This wheel passes torque between a No. 60 roller chain and a split taper bushing. Axial datum: the face toward the bushing's flange.

- Chain (ANSI B29.1): pitch 19.05 mm, roller 11.91, inner width 12.57; 15 pitches per turn. Beside the teeth, stay within 70 mm diameter.
- Bushing cone: 47.52 mm under the flange, narrowing 1 in 16 on diameter. Finger tight, the flange stands 3.2 mm off the datum.
- Flange: three 1/4-20 threads and three plain holes on a 57.15 mm circle, each plain hole 45° anticlockwise of a thread, seen on its outer face.
- Screws enter from either side and also jack the wheel off.
- Loads: 8.6 kN on one tooth; 29 kN along the cone.
- Length: 23 mm at most.
- Dust, oiled chain, dry cone; rollers must not wear the teeth quickly.
- 1,500 a year, without dies. One simple zone can be hardened, then only ground.

The tight spot is the ring between cone and chain, which must hold six holes and resist the wedge. A 69.85 mm hub leaves 2.8 mm outside the 7.14 mm plain holes.

C45 bar is turned, drilled and milled: it needs no die, and its teeth can be hardened. The toothed plate is 11.66 mm wide, with 6.02 mm roller seats and side chamfers to lead it into the chain.

The hard zone covers the whole plate. Each thread is therefore relieved to 6.75 mm for 12 mm from the back, which leaves 8.64 mm of thread in the soft hub and makes the length 20.64 mm.

The bore is 47.32 mm at the datum: 0.20 mm under the cone, times 16, gives the 3.2 mm stand-off. It is ground after hardening.

Three threads and three plain holes repeat the flange's 45° pattern, so screws fit from either side and the jacks meet solid metal. The web from plain hole to bore, about 1.4 mm near the datum, is the weak spot.

CAD program (CadQuery, mm):

```python
"""Sprocket. Z = 0 is the flat back; the datum, the hub face toward the bushing's flange, is at Z = LENGTH."""

from math import acos, atan2, cos, degrees, radians, sin
import cadquery as cq

TEETH = 15
PITCH = 19.05
ROLLER_D = 11.91
OUTSIDE_D = 101.1
TOOTH_WIDTH = 11.66
SIDE_CHAMFER = 1.5  # off each side at the tip, to lead the tooth between the link plates
SIDE_CHAMFER_DEPTH = 5.5  # down the tooth
TOOTH_ANGLE = 360 / TEETH
PITCH_R = PITCH / 2 / sin(radians(TOOTH_ANGLE / 2))
SEAT_R = 0.5025 * ROLLER_D + 0.038
WORKING_R = SEAT_R + 0.8 * ROLLER_D
SEAT_ANGLE = 55 - 60 / TEETH  # from the root to the end of the seating curve
WORKING_ANGLE = 18 - 56 / TEETH
TOPPING_OFFSET = 1.4 * ROLLER_D  # of that curve's centre, from one roller toward the next
HUB_D = 69.85
LENGTH = 20.64
HUB_EDGE_R = 1.5
HUB_FILLET = 1
BUSHING_D = 47.52  # its cone, under the flange
TAPER = 1 / 16  # on the diameter, narrowing toward the back
STAND_OFF = 3.2  # flange to hub face, finger tight; the screws draw in about 1.8 of it
BORE_D = BUSHING_D - TAPER * STAND_OFF  # at the hub face
BORE_SMALL_D = BORE_D - TAPER * LENGTH
BORE_CHAMFER = 0.5  # at both ends
BOLT_CIRCLE = 57.15
SCREWS = 3
THREAD_D = 6.35  # 1/4-20 UNC
CLEARANCE_D = 7.14  # 9/32 in
RELIEF_D = 6.75  # 17/64 in, behind each thread
RELIEF_DEPTH = 12  # through the hardened plate, so that the threads lie in the soft hub
COUNTERSINK_D = 7.6
TAPPED_AT = 95  # degrees from the gap on +X
CLEARANCE_AT = TAPPED_AT + 45


def polar(radius, angle):
    return cq.Vector(radius * cos(radians(angle)), radius * sin(radians(angle)))


ROLLER = cq.Vector(PITCH_R, 0)
ROOT = ROLLER - cq.Vector(SEAT_R, 0)
SEAT_MIDDLE = ROLLER + polar(SEAT_R, 180 - SEAT_ANGLE / 2)
SEAT_END = ROLLER + polar(SEAT_R, 180 - SEAT_ANGLE)
WORKING_CENTRE = SEAT_END - polar(WORKING_R, 180 - SEAT_ANGLE)
FLANK_NORMAL = polar(1, 180 - SEAT_ANGLE - WORKING_ANGLE)
WORKING_END = WORKING_CENTRE + FLANK_NORMAL * WORKING_R
TOPPING_CENTRE = ROLLER + polar(TOPPING_OFFSET, 90 + TOOTH_ANGLE / 2)
TOPPING_R = (TOPPING_CENTRE - WORKING_END).dot(FLANK_NORMAL)
STRAIGHT_END = TOPPING_CENTRE - FLANK_NORMAL * TOPPING_R
TIP_R, REACH = OUTSIDE_D / 2, TOPPING_CENTRE.Length
TIP_SWING = degrees(acos((TIP_R**2 + REACH**2 - TOPPING_R**2) / (2 * TIP_R * REACH)))
TIP = polar(TIP_R, degrees(atan2(TOPPING_CENTRE.y, TOPPING_CENTRE.x)) - TIP_SWING)

hub_r = HUB_D / 2

# Turned blank
sprocket = (
    cq.Workplane("XZ")
    .moveTo(BORE_SMALL_D / 2, 0)  # flat back, flush with the teeth
    .lineTo(TIP_R - SIDE_CHAMFER_DEPTH, 0)  # back chamfer as deep as the front one
    .lineTo(TIP_R, SIDE_CHAMFER)
    .lineTo(TIP_R, TOOTH_WIDTH - SIDE_CHAMFER)
    .lineTo(TIP_R - SIDE_CHAMFER_DEPTH, TOOTH_WIDTH)
    .lineTo(hub_r + HUB_FILLET, TOOTH_WIDTH)
    .tangentArcPoint((hub_r, TOOTH_WIDTH + HUB_FILLET), relative=False)
    .lineTo(hub_r, LENGTH - HUB_EDGE_R)
    .tangentArcPoint((hub_r - HUB_EDGE_R, LENGTH), relative=False)
    .lineTo(BORE_D / 2, LENGTH)
    .close()
    .revolve(360, (0, 0, 0), (0, 1, 0))
    .edges("%CIRCLE")
    .filter(lambda e: e.radius() < BUSHING_D / 2)
    .chamfer(BORE_CHAMFER)
)

# Tooth gaps
gap = (
    cq.Workplane("XY")
    .moveTo(ROOT.x, ROOT.y)
    .threePointArc(SEAT_MIDDLE, SEAT_END)
    .tangentArcPoint(WORKING_END, relative=False)
    .lineTo(STRAIGHT_END.x, STRAIGHT_END.y)
    .tangentArcPoint(TIP, relative=False)
    .lineTo(TIP_R + SEAT_R, 0)
    .close()
    .extrude(TOOTH_WIDTH)
    .mirror("XZ", union=True)
)
for i in range(TEETH):
    sprocket = sprocket.cut(gap.rotate((0, 0, 0), (0, 0, 1), i * TOOTH_ANGLE))

# Screw holes; all six run through to the back
sprocket = (
    sprocket.copyWorkplane(cq.Workplane("XY", origin=(0, 0, LENGTH)))
    .polarArray(BOLT_CIRCLE / 2, TAPPED_AT, 360, SCREWS)
    .hole(THREAD_D)
    .polarArray(BOLT_CIRCLE / 2, CLEARANCE_AT, 360, SCREWS)
    .cskHole(CLEARANCE_D, COUNTERSINK_D, 90)
)

# Thread reliefs and countersinks on the back
back = cq.Workplane(cq.Plane((0, 0, 0), (1, 0, 0), (0, 0, -1)))  # angles run the other way here
for angle, diameter in (TAPPED_AT, RELIEF_D), (CLEARANCE_AT, CLEARANCE_D):
    sprocket = (
        sprocket.copyWorkplane(back)
        .polarArray(BOLT_CIRCLE / 2, -angle, 360, SCREWS)
        .cskHole(diameter, COUNTERSINK_D, 90, RELIEF_DEPTH)
    )

result = sprocket
```
